Please design the right side of our stacker's chassis, 200 a year. x runs forward from the chassis' rear edge, z up from the floor.

Neighbours that it joins for good: bulkhead at x 19 to 32, wall at x 270 to 280, battery floor at z 80 to 105, caster plate at z 234 to 250 in front of the wall, and a cast nose that starts at x 508 and ends at z 272. Plastic covers lie just inside; their tops rise from about z 725 at the rear to 790, and their front is near x 500.

Screwed on from outside, with no access behind:
- tower foot, M8: x 180 at z 320, 390, 464, 542, 620, 698; also (256, 320) and (294, 390)
- floor guard, M8: x 435 and 492, z 78 and 122
- charging block, M6: x 124 and 196, z 225, two 9 mm leads between
- sensor, M5: x 361 and 441, z 343, cable at (401, 328)
- a single M6 button screw: (11, 668)

A 25 mm cable bush sits at (240, 444). The plate carries half of a 75 kg tower. Stay 30 mm off the floor.

Everything on this side hangs from one plate, and nobody can hold a nut behind it. So the plate itself takes the threads. At 7.9 mm it gives an M8 screw about six turns, and it is stiff enough between bulkhead and wall to carry its half of the tower.

It is laser-cut from S235, which welds easily to its neighbours. All holes sit in this one plate, so tower, guard, charger and sensor share one datum; the threads are then tapped in a jig.

The outline follows what lies beside it. The front edge is straight at x 508 up to z 272, where the cast nose is welded on. Above that it steps back and runs up beside the hood's front, and the top edge climbs forward with the covers. The lower edge stays 35 mm above the floor. A 40 mm hole between the charger's screws passes both leads with room for their ends. There is one more M6 thread near the rear top corner.

CAD program (build123d, mm):

```python
"""Near side plate."""

from build123d import *

SIDES = (-1, 1)
T8 = 7.94
CLEARANCE = 35
SILL = 272
SKIRT_X = 508
SIDE_OUTLINE = [(0, CLEARANCE, 4), (SKIRT_X, CLEARANCE), (SKIRT_X, SILL), (490, SILL, 16), (482, 500, 600), (452, 806, 112), (0, 694, 8)]
POST_X = 240
LOOM_Z = (444, 1400)
FOOT_BOLTS = [(180, z) for z in (320, 390, 464, 542, 620, 698)] + [(256, 320), (294, 390)]
GUARD_BOLTS = [(x, z) for x in (435, 492) for z in (78, 122)]
SIDE_SENSOR, SIDE_SENSOR_BOLT, CHARGER, CHARGER_BOLT = (401, 343), 40, (160, 225), 36
SENSOR_HOLE_Z = SIDE_SENSOR[1] - 15
CORNER_SCREW = (11, 668)


def outline(points, plane=Plane.XY, blend=fillet):
    """A face through (u, v) corners; a third number rounds that corner."""
    with BuildSketch() as sketch:
        Polygon(*[p[:2] for p in points], align=None)
        for p in points:
            if len(p) > 2:
                blend(sketch.vertices().sort_by_distance((*p[:2], 0))[0], p[2])
    face = sketch.face()
    return plane * (face if face.normal_at().Z > 0 else -face)


def flat_part(points, thickness, plane=Plane.XY, bores=()):
    """A plate on that plane with holes (diameter, spots)."""
    with BuildPart() as plate:
        with BuildSketch(plane):
            add(outline(points))
            for d, spots in bores:
                with Locations(*spots):
                    Circle(d / 2, mode=Mode.SUBTRACT)
        extrude(amount=thickness)
    return plate.part


def upright(thickness):
    """The sketch plane of a plate that stands along the truck, centred on y = 0."""
    return Plane.XZ.offset(-thickness / 2)


charger = True

sensor_bolts = [(SIDE_SENSOR[0] + s * SIDE_SENSOR_BOLT, SIDE_SENSOR[1]) for s in SIDES]
bores = [(8, FOOT_BOLTS + GUARD_BOLTS), (25, [(POST_X, LOOM_Z[0])]), (5, sensor_bolts), (12, [(SIDE_SENSOR[0], SENSOR_HOLE_Z)]), (6, [CORNER_SCREW])]
if charger:
    bores += [(6, [(CHARGER[0] + s * CHARGER_BOLT, CHARGER[1]) for s in SIDES]), (40, [CHARGER])]

result = flat_part(SIDE_OUTLINE, T8, upright(T8), bores)
```
